- Shades the windowed front of an outdoor camera housing and hides three screws along the face's upper edge, 67 above its middle.
- Datum: middle of the face, at the height of the lens axes.
- Housing: 216 wide, from 61 below to 75 above. The face leans 12°, top forward.
- M3 threads in both sides, 35 behind the datum and 37 above it.
- Lenses at ±53 across, their fronts 14 behind the face; windows 62 wide.
- A wiper turns about a point 11 to one side of the middle and 39 below it along the face, reaches 96 and stands 10.4 proud.
- A 1 mm seam between housing and lid, 46 above the datum, should appear to run on.
- Load: wind and handling only.
- Sun and rain; 100 a year.

This is a thin box, open behind and windowed in front, which a two-plate tool can draw straight along the lens axes. ASA stands sunlight. Walls are 3 mm, with 0.6° of draft outside and 1° in the window. The two side holes would need slides in the tool, so they are countersunk afterwards in a jig.

The hood is 225 wide and 145 high at the rear, and slips over the housing. It stands 17 mm proud of the face, which shelters the glass and covers the 10.4 mm wiper. The window is 199 x 110. Its top edge clears the raised blade by about 2 mm, and its sides leave each lens a view of atan(46.5 / 31) = 56° outward.

A 2 mm collar runs back from the window to 0.3 mm off the face, and hides the three upper screws. A groove 0.4 deep carries on the lid's seam.

The part in build123d (millimetres):

```python
"""Hood. The datum, the middle of the face, lies at (0, -153, 839); the front is -y, and z is up."""

import functools
import math
from build123d import *

OPTICS_Y, OPTICS_Z, FACE_LEAN = -153, 839, 12
CLEAR = {3: 3.4, 4: 4.5, 5: 5.5, 6: 6.6, 8: 9}
MOULD_DRAFT = 1
FOAM_GAP = 1
TOP = (Align.CENTER, Align.CENTER, Align.MAX)


def sin(degrees):
    return math.sin(math.radians(degrees))


def cos(degrees):
    return math.cos(math.radians(degrees))


def tan(degrees):
    return math.tan(math.radians(degrees))


def outline(corners, radius=0, plane=Plane.XY):
    with BuildSketch(plane, mode=Mode.PRIVATE) as sketch:
        turning = sum(a[0] * b[1] - b[0] * a[1] for a, b in zip(corners, [*corners[1:], corners[0]]))
        Polygon(*(corners if turning > 0 else corners[::-1]), align=None)
        if radius:
            fillet(sketch.vertices(), radius)
    return sketch.sketch


def oblong(x0, x1, y0, y1):
    return [(x0, y0), (x1, y0), (x1, y1), (x0, y1)]


def slab(corners, z0, z1, radius=0, plane=Plane.XY, mode=Mode.ADD):
    extrude(outline(corners, radius, plane.offset(z0)), amount=z1 - z0, dir=plane.z_dir, mode=mode)


def drill(places, d, depth):
    with Locations(*places):
        Cylinder(d / 2, depth, align=TOP, mode=Mode.SUBTRACT)


def countersink(places, m, depth):
    drill(places, CLEAR[m], depth)
    with Locations(*places):
        Cone(m / 2, 1.12 * m, 0.62 * m, align=TOP, mode=Mode.SUBTRACT)  # ISO 10642


SEAM_Z = 885
LID_LOW, LID_WALL = SEAM_Z + FOAM_GAP, 3
HOOD_X, HOOD_LOW, HOOD_TOP, HOOD_R, HOOD_PROUD, HOOD_WINDOW = 112.5, 773.5, 918.5, 17, 17, (99.5, 786, 896)
HOOD_START, HOOD_DRAFT, HOOD_SCREW_Y, HOOD_SEAM = 70, 0.6, 118, 0.4
HOOD_REAR = Plane(origin=(0, -79, HOOD_LOW), z_dir=(0, -cos(9), -sin(9)))
HOOD_SCREWS = [Pos(s * (HOOD_X + 0.05 - (HOOD_SCREW_Y - HOOD_START) * tan(HOOD_DRAFT)), -HOOD_SCREW_Y, 876) * Rot(0, s * 90, 0) for s in (1, -1)]
FACE = Plane(origin=(0, OPTICS_Y, OPTICS_Z), x_dir=(1, 0, 0), z_dir=(0, -cos(FACE_LEAN), -sin(FACE_LEAN)))


def hood_body(inset):
    with BuildPart(mode=Mode.PRIVATE) as body:
        extrude(outline(oblong(inset - HOOD_X, HOOD_X - inset, HOOD_LOW + inset, HOOD_TOP - inset), HOOD_R - inset, Plane.XZ.offset(HOOD_START)), amount=160, taper=HOOD_DRAFT)
        split(bisect_by=FACE.offset(HOOD_PROUD - inset), keep=Keep.BOTTOM)
        chamfer(body.faces().sort_by(Axis.Y)[0].edges(), 4 - 0.6 * inset)
    return body.part


def hood_window(grow):
    half, low, high = HOOD_WINDOW
    with BuildPart(mode=Mode.PRIVATE) as window:
        extrude(outline(oblong(-half - grow, half + grow, low - grow, high + grow), 9 + grow, Plane.XZ.offset(130)), amount=70, taper=-MOULD_DRAFT)
        split(bisect_by=FACE.offset(0.3))
    return window.part


@functools.cache
def hood_moulding():
    outside, inside, under, window, collar = hood_body(0), hood_body(LID_WALL), hood_body(HOOD_SEAM), hood_window(0), hood_window(2)
    with BuildPart() as hood:
        add(outside)
        add(inside - collar, mode=Mode.SUBTRACT)
        add(window, mode=Mode.SUBTRACT)
        with BuildPart(mode=Mode.SUBTRACT):  # the lid's seam runs on as a groove
            slab(oblong(-200, 200, -200, 0), SEAM_Z, LID_LOW)
            add(under, mode=Mode.SUBTRACT)
        split(bisect_by=HOOD_REAR)
    return hood.part


moulding = hood_moulding()
with BuildPart() as hood:
    add(moulding)
    countersink(HOOD_SCREWS, 3, 5)

result = hood.part
```
